- Purpose: a seat inside a drone's tailplane for the removable cover that carries the elevator's servo.
- Datum: centre of the window in the lower skin; x along the span, y along the flight direction.
- Skin: 1.0 mm ASA with a window of 54 × 72 mm (x × y). The section is symmetrical, with a chord of 184 mm and a thickness of about 19 mm; the window's centre is 71.5 mm behind the leading edge.
- Cover: lies flush in the window. Its two 2.2 × 6.5 mm tapping screws stand at y = ±31 mm, in 2.5 mm holes. A pad of 47.4 × 49.4 mm on it enters the frame.
- Servo: 34 × 43 mm over its lugs; it passes through with the cover.
- Load: 41 N along y from the stalled servo, acting 18 mm below the skin.
- The cover comes off for repairs.
- 120 a year.

The frame needs a ledge that follows the curved skin and enough depth for two screws. Sintered PA12 gives both in one piece without a tool.

The ring measures 64 × 82 mm outside, which leaves 5 mm all round to bond behind the skin. Its 48 × 50 mm opening lets the servo through and locates the cover's pad with 0.3 mm of play on each side. The screws have only 0.15 mm in the cover's holes, so they take the 41 N push before the pad touches. Even one screw alone can bear it on the ring's thickness: 41 N / (2.2 mm × 1.4 mm) = 13 MPa, where PA12 stands about 45 MPa.

The opening is shorter than the window, leaving 11 mm of ledge at each end for the screws. The ring is only 1.4 mm thick, so 6 mm bosses with 1.7 mm pilot holes rise from it to give the threads length.

The tilting load on each screw is small: 41 N × 18 mm / 62 mm = 12 N.

The model, in build123d:

```python
"""Elevator servo frame. The origin lies on the tailplane's chord plane, about 9 mm above the centre of the window in the lower skin; y points aft and z up."""

import math
from bisect import bisect
from functools import cache
from build123d import *

BOOM_X, BOOM_Z = 550, 324
BOND = 0.08
SKIN = 1.0
STUB = [(50, 425, 1172, 30, 34), (96, 500, 1140, 30, 27), (136, 560, 1115, 30, 18), (186, 610, 1095, 30, 14), (245, 655, 1078, 30, 13), (310, 691, 1067, 30, 12), (370, 713, 1064, 30, 12)]
PANEL = [STUB[-1], (1600, 883, 1109, 18, 8)]
JOINT_X = PANEL[0][0]
TIP_X = PANEL[1][0]
SWEEP = math.degrees(math.atan((PANEL[1][2] - PANEL[0][2]) / (TIP_X - JOINT_X)))   # of trailing edge, hinge and spar
AILERON = (727, 8, 7.6, 62, 3)
AILERON_X = 872
AILERON_HORN = 102
RUDDER = (292, 6.6, 5.8, 47, 0)
RUDDER_S = 30
RUDDER_HORN = 28
ELEVATOR_CHORD = 48
ELEVATOR_HORN = 315
AILERON_LINK = 138
TAIL_LINK = 72
SERVO_DROP = 5
COVER, COVER_AT, COVER_OPENING, COVER_SCREW = (54, 72), (-16, 7.5), (48, 50), 31
FIN_LEAN, STAB_Z, CORNER_R, FIN_ROOT, STAB_EDGES, TAIL_THICK = 29, 644, 34, (1812, 2048), (1938, 2122), 0.1
SMALL = (2.2, 6.5, 1.7, 2.5)


def row_at(rows, at):
    """The row at any station, on curves that pass through the given rows and never overshoot them."""
    rates = [[(v - u) / (b[0] - a[0]) for u, v in zip(a, b)] for a, b in zip(rows, rows[1:])]
    slopes = [rates[0], *([2 * p * q / (p + q) if p * q > 0 else 0 for p, q in zip(a, b)] for a, b in zip(rates, rates[1:])), rates[-1]]
    k = min(max(bisect([r[0] for r in rows], at) - 1, 0), len(rows) - 2)
    h = rows[k + 1][0] - rows[k][0]
    t = (at - rows[k][0]) / h
    return [(1 + 2 * t) * (1 - t) ** 2 * a + t * (1 - t) ** 2 * h * p + t * t * (3 - 2 * t) * b + t * t * (t - 1) * h * q
            for a, b, p, q in zip(rows[k], rows[k + 1], slopes[k], slopes[k + 1])]


EDGE = 0.7                        # half the thickness of a trailing edge
FOIL_STATIONS = [(k / 14) ** 2 for k in range(15)]


def foil_height(u, high):
    """NACA four-digit thickness form at the chord fraction u."""
    return high * 10 * (0.2969 * math.sqrt(u) - 0.126 * u - 0.3516 * u ** 2 + 0.2843 * u ** 3 - 0.1036 * u ** 4) + EDGE * u


def foil_edge(lead, trail, high, side, inset=0, sweep=0):
    """The upper (1) or lower (-1) side of a section in the YZ plane, from its leading edge aft, inset under the skin."""
    chord, nose, end = trail - lead, inset * math.hypot(1, sweep), 1
    for k in range(2, 20):
        end = min(end + math.copysign(0.5 ** k, foil_height(end, high) - inset - EDGE / 2), 1)
    points = [Vector(0, lead + nose, 0)]
    for u in FOIL_STATIONS[1:]:
        y = lead + nose + (chord * end - nose) * u
        v = (y - lead) / chord
        slope = (foil_height(v + 1e-4, high) - foil_height(v - 1e-4, high)) / (2e-4 * chord)
        points.append(Vector(0, y, side * (foil_height(v, high) - inset * math.hypot(1, slope * math.hypot(1, sweep)))))
    points[1] = Vector(0, points[1].Y, side * max(side * points[1].Z, 0.4 * side * points[2].Z))
    return Edge.make_spline(points, parameters=list(range(len(points))))


def foil(lead, trail, up, down, inset=0, sweep=0, side=0, past=0):
    """A whole section, or its upper or lower half closed on the chord plane or past it."""
    upper, lower = foil_edge(lead, trail, up, 1, inset, sweep), foil_edge(lead, trail, down, -1, inset, sweep)
    if not side:
        return Wire([upper, Edge.make_line(upper @ 1, lower @ 1), lower])
    edge = upper if side > 0 else lower
    a, b = edge @ 0, edge @ 1
    corners = [b, Vector(0, b.Y + past / 10, -side * past), *([Vector(0, a.Y - past / 10, -side * past)] if past else []), a]
    return Wire([edge, *(Edge.make_line(p, q) for p, q in zip(corners, corners[1:]))])


def wing_section(x, inset=0, side=0, past=0, rows=None):
    rows = rows or (STUB if x < JOINT_X else PANEL)
    row = row_at(rows, x)
    return Pos(x, 0, 0) * foil(*row[1:], inset, row_at(rows, x + 1)[1] - row[1], side, past)


@cache
def panel(start, end, inset=0, side=0, past=0):
    """The port outer wing between two stations."""
    return Solid.make_loft([wing_section(x, inset, side, past, PANEL) for x in (start, end)], True)


FIN_PLANE = Pos(BOOM_X, 0, BOOM_Z) * Rot(0, -90 - FIN_LEAN, 0)   # x up the fin, z out of its inner face
CORNER = 90 - FIN_LEAN
FIN_HIGH = (STAB_Z - BOOM_Z - CORNER_R * (1 - math.cos(math.radians(CORNER)))) / math.cos(math.radians(FIN_LEAN))
FIN = [(s, lead, trail, (trail - lead) * TAIL_THICK / 2, (trail - lead) * TAIL_THICK / 2) for s, (lead, trail) in ((0, FIN_ROOT), (FIN_HIGH, STAB_EDGES))]
STAB = FIN[1][1:]


@cache
def fin(start, end, inset=0):
    """The straight part of the port fin, in its own plane."""
    return Solid.make_loft([wing_section(s, inset, rows=FIN) for s in (start, end)], True)


@cache
def stab(start, end, inset=0, side=0, past=0):
    return Solid.extrude(Face(Pos(start, 0, 0) * foil(*STAB, inset, 0, side, past)), (end - start, 0, 0))


def pin(place, d, z0, z1):
    """A cylinder along the z of a place."""
    return place * Solid.make_cylinder(d / 2, z1 - z0, Plane((0, 0, z0)))


def on_skin(solid, inside, out):
    """Where a line from a point inside leaves a body: z is the skin's normal, x points aft."""
    point, normal = max(solid.find_intersection_points(Axis(inside, out)), key=lambda hit: hit[0].dot(Vector(out)))
    normal = normal * math.copysign(1, normal.dot(Vector(out)))
    return Plane(point, Vector(0, 1, 0) - normal * normal.Y, normal).location


def hinge_y(x):
    return row_at(PANEL, x)[2] - AILERON[3]


FLIP = Rot(180, 0, 0)
AILERON_HINGE = Pos(AILERON_X, hinge_y(AILERON_X), AILERON[4]) * Rot(0, 0, SWEEP)
AILERON_SERVO = AILERON_HINGE * Pos(AILERON_HORN, -AILERON_LINK, -SERVO_DROP)
FIN_SWEEP = math.degrees(math.atan((STAB_EDGES[1] - FIN_ROOT[1]) / FIN_HIGH))
RUDDER_HINGE = FIN_PLANE * Pos(RUDDER_S, row_at(FIN, RUDDER_S)[2], 0) * Rot(0, 0, FIN_SWEEP) * Pos(RUDDER[0] + 10, -RUDDER[3], 0) * Rot(0, 180, 0)
RUDDER_SERVO = RUDDER_HINGE * Pos(RUDDER[0] - RUDDER_HORN, -TAIL_LINK, 0)
STAB_PLACE = Pos(0, 0, STAB_Z)
ELEVATOR_Y = STAB_EDGES[1] - ELEVATOR_CHORD
ELEVATOR_HINGE = STAB_PLACE * Pos(0, ELEVATOR_Y, 0)
ELEVATOR_SERVO = ELEVATOR_HINGE * Pos(ELEVATOR_HORN, -TAIL_LINK, 0)   # its twin, to starboard, is the one that is fitted


def cover_screws(skin, pitch):
    return [Pos(on_skin(skin(0), (0, y, 0), (0, 0, -1)).position - Vector(0, 0, 0.45)) * FLIP for y in (-pitch, pitch)]


def cover_ledge(skin, wall, size, opening, screws):
    """The frame that is bonded inside a skin to carry a flush cover."""
    with BuildPart() as ledge:
        with BuildSketch():
            RectangleRounded(size[0] + 10, size[1] + 10, 8)
            RectangleRounded(*opening, 3, mode=Mode.SUBTRACT)
        extrude(amount=-30)
        add(skin(wall + BOND), mode=Mode.INTERSECT)
        add(skin(wall + 1.5), mode=Mode.SUBTRACT)
        add([pin(p, 6, -7.5, -wall - 1.15) for p in screws])
        add([pin(p, SMALL[2], -8, 0) for p in screws], mode=Mode.SUBTRACT)
    return ledge.part


def bay_skin(name):
    """The skin round a servo, about the middle of its cover."""
    servo, body = {"aileron": (AILERON_SERVO, lambda inset: panel(900, 1020, inset)), "rudder": (RUDDER_SERVO, lambda inset: FIN_PLANE * fin(5, 160, inset)),
                   "elevator": (ELEVATOR_SERVO, lambda inset: STAB_PLACE * stab(250, 350, inset))}[name]
    return lambda inset: (servo * Pos(*COVER_AT)).inverse() * body(inset)


@cache
def bay_screws(name):
    return cover_screws(bay_skin(name), COVER_SCREW)


result = mirror(cover_ledge(bay_skin('elevator'), SKIN, COVER, COVER_OPENING, bay_screws('elevator')), Plane.YZ)
```
